At the back of a countertop ice maker, the rim of the plastic tank has to be held up from the steel base, also while the outer panels are off for assembly or repair. The rim's flat underside is 310 mm above the base's top face, and each has two 3.9 mm holes, 24 mm apart and in line vertically; the base's upturned rear edge stands 10.4 mm behind the holes' centres, and nothing may reach it. The part carries up to 45 N downward, from the lid, the ice-making gear and a water jug set on top, in damp air, and 100,000 a year are needed.

Two flat faces 310 mm apart call for a tall C: a web with a lip at each end. It is pressed from 1 mm galvanised steel, which stands the damp, and both lips fold the same way.

The web is 44 mm wide. As a column with hinged ends it buckles at π² × 210,000 × 3.67 / 310² = 79 N, against 45 N. Its rear face stands 9 mm behind the holes, so it clears the base's edge by 1.4 mm.

The lips are 16 mm deep. Screws come from outside, up through the base and down through the rim, so the threads must be in this part. Sheet of 1 mm holds little thread, and each 2.7 mm pilot hole is therefore drawn into a collar 1.1 mm high, on the inner side where it doesn't disturb the seat. The single hole in the web is for the die's pilots.

The model, in CadQuery:

```python
"""Rear stiffener, drawn in its place in the ice maker: z is the height over the countertop, with the base's top face at 18.5, and y runs to the rear, with the screw holes' centres at 146."""

import cadquery as cq

RIM_Z = 331
WALL = 2.5
BASE_Z = 17.5
SHEET = 1
FLOOR, TOP_Z = BASE_Z + SHEET, RIM_Z - WALL
POST_W, POST_Y, POST_LIP, POST_SCREWS = 44, 155, 16, [(-12, 146), (12, 146)]
POST_HOLE_Z = 175  # for the die's pilots
COLLAR = 1.1
PILOT = 2.7
CLEAR = 3.9


def collars(z, height):
    """Sheet drawn up round the pilot holes, which doubles the thread that a tapping screw finds."""
    return cq.Workplane("XY", origin=(0, 0, z)).pushPoints(POST_SCREWS).circle((PILOT + SHEET) / 2).extrude(height)


def block(inset, radius):
    """The stiffener's envelope, inset from its back, floor and top, with rounded bends."""
    return (
        cq.Workplane("XY", origin=(0, POST_Y - POST_LIP, FLOOR + inset))
        .box(POST_W, POST_LIP - inset, TOP_Z - FLOOR - 2 * inset, centered=(True, False, False))
        .edges("|X and >Y")
        .fillet(radius)
    )


pilots = cq.Workplane("XY").pushPoints(POST_SCREWS).circle(PILOT / 2).extrude(RIM_Z)
post_hole = cq.Workplane("XZ", origin=(0, POST_Y, POST_HOLE_Z)).circle(CLEAR / 2).extrude(SHEET)

result = (
    block(0, 2 * SHEET)
    .cut(block(SHEET, SHEET))
    .union(collars(FLOOR + SHEET, COLLAR))
    .union(collars(TOP_Z - SHEET, -COLLAR))
    .cut(pilots)
    .cut(post_hole)
)
```
